**Job:** the turning lid of a drone's outrunner motor. It joins magnet ring, shaft and propeller at up to 3,100 rpm. Heights are from the propeller's seat, downward negative.

**Neighbours**
- Shaft: 15.05 mm, pressed in; its 20 mm head rests on the seat.
- Propeller hub: flat, four M5 screws on a 32 mm circle, reaching 8 mm down. Two blade bolts, 36 mm either side of the axis and 45° round from the screws, hang to -9.5 with 12 mm washers.
- Magnet ring: 130 mm outside, 126 mm inside, top edge at -14; bonded.
- Stator: windings up to -16, 116 mm across.
- Upper bearing's spring washer: 20 mm across, top at -17.

**Loads:** 325 N lift, 17 N m torque.

**Also:** air must pass through to cool the windings. 4,000 a year.

The lid should be light, stiff and well balanced, so I forge it in 6061-T6 with its hollow finished, then turn the seats and mill the holes.

A 46 mm seat stands 4 mm above the lid and takes the propeller. Under its screws there are 7 mm of metal for the M5 threads. Lift goes from these screws to the shaft's head close by and never crosses the thin lid.

The lid is 3 mm thick with six 26 mm windows on an 82 mm circle. They let air in, and the blade bolts' nuts hang in two of them. The webs between are 15 mm wide at their narrowest, 35.5 mm from the axis; 17 N m at that radius is 479 N over 270 mm², only 1.8 MPa. Twenty-four 8 mm holes round the top edge open the rim for the air.

A 125.94 mm register, 3 mm high, centres the magnet ring. The hub round the shaft reaches down to -17, where it presses the spring washer.

CAD program (CadQuery, mm):

```python
"""Motor bell. Z points up along the axis, and the propeller's seat, the brief's zero, lies at Z = 88."""

import math
import cadquery as cq


def polar(radius, angle):
    return radius * math.cos(math.radians(angle)), radius * math.sin(math.radians(angle))


def ring_of(diameter, count, start=45):
    return [polar(diameter / 2, start + 360 * k / count) for k in range(count)]


def posts(spots, d, z0, z1):
    """Round bosses or cored holes, d across."""
    return cq.Workplane("XY", origin=(0, 0, z0)).pushPoints(spots).circle(d / 2).extrude(z1 - z0)


def rim(radius):
    """Picks the circular edge of a radius."""
    return lambda e: e.geomType() == "CIRCLE" and abs(e.radius() - radius) < 1e-4


MOTOR_D = 130
YOKE_BORE = 126
STATOR_D = 120
YOKE_Z = (37, 74)
SHAFT_D = 15
TOWER_TOP = 70
BELL_FOOT, BELL_TOP, BELL_WALL, BELL_VENTS, BELL_WINDOWS = TOWER_TOP + 1, 84, 3, 24, 6
SEAT_D = 46
SEAT_Z = 88
HUB_SCREWS = ring_of(32, 4)
BELL_OUTSIDE = [(SEAT_D / 2 - 0.5, SEAT_Z), (SEAT_D / 2, SEAT_Z - 0.5), (SEAT_D / 2, BELL_TOP), (MOTOR_D / 2 - 3, BELL_TOP), (MOTOR_D / 2, BELL_TOP - 3), (MOTOR_D / 2, YOKE_Z[1])]
BELL_REGISTER = [(YOKE_BORE / 2 - 0.03, YOKE_Z[1]), (YOKE_BORE / 2 - 0.03, BELL_FOOT + 0.5), (YOKE_BORE / 2 - 0.53, BELL_FOOT)]
BELL_HOLLOW = [(STATOR_D / 2 + 0.5, BELL_FOOT), (STATOR_D / 2 - 0.5, BELL_TOP - BELL_WALL), (12, BELL_TOP - BELL_WALL), (10.2, BELL_FOOT)]
BELL_VENT, BELL_WINDOW = (ring_of(MOTOR_D - 5, BELL_VENTS, 0), 8, BELL_TOP - 7), (ring_of(82, BELL_WINDOWS, 0), 26, BELL_FOOT)  # the blade bolts' nuts hang in two of the windows

r = SHAFT_D / 2
bell = (
    cq.Workplane("XZ")
    .polyline([(r, BELL_FOOT), (r, SEAT_Z - 0.6), (r + 0.6, SEAT_Z), *BELL_OUTSIDE, *BELL_REGISTER, *BELL_HOLLOW])
    .close()
    .revolve(360, (0, 0, 0), (0, 1, 0))
    .edges().filter(rim(STATOR_D / 2 - 0.5)).fillet(1.5)
    .edges().filter(rim(12)).fillet(1)
    .cut(posts(*BELL_VENT, BELL_TOP))
    .cut(posts(*BELL_WINDOW, BELL_TOP))
    .cut(posts(HUB_SCREWS, 5, BELL_FOOT, SEAT_Z))
)

result = bell
```
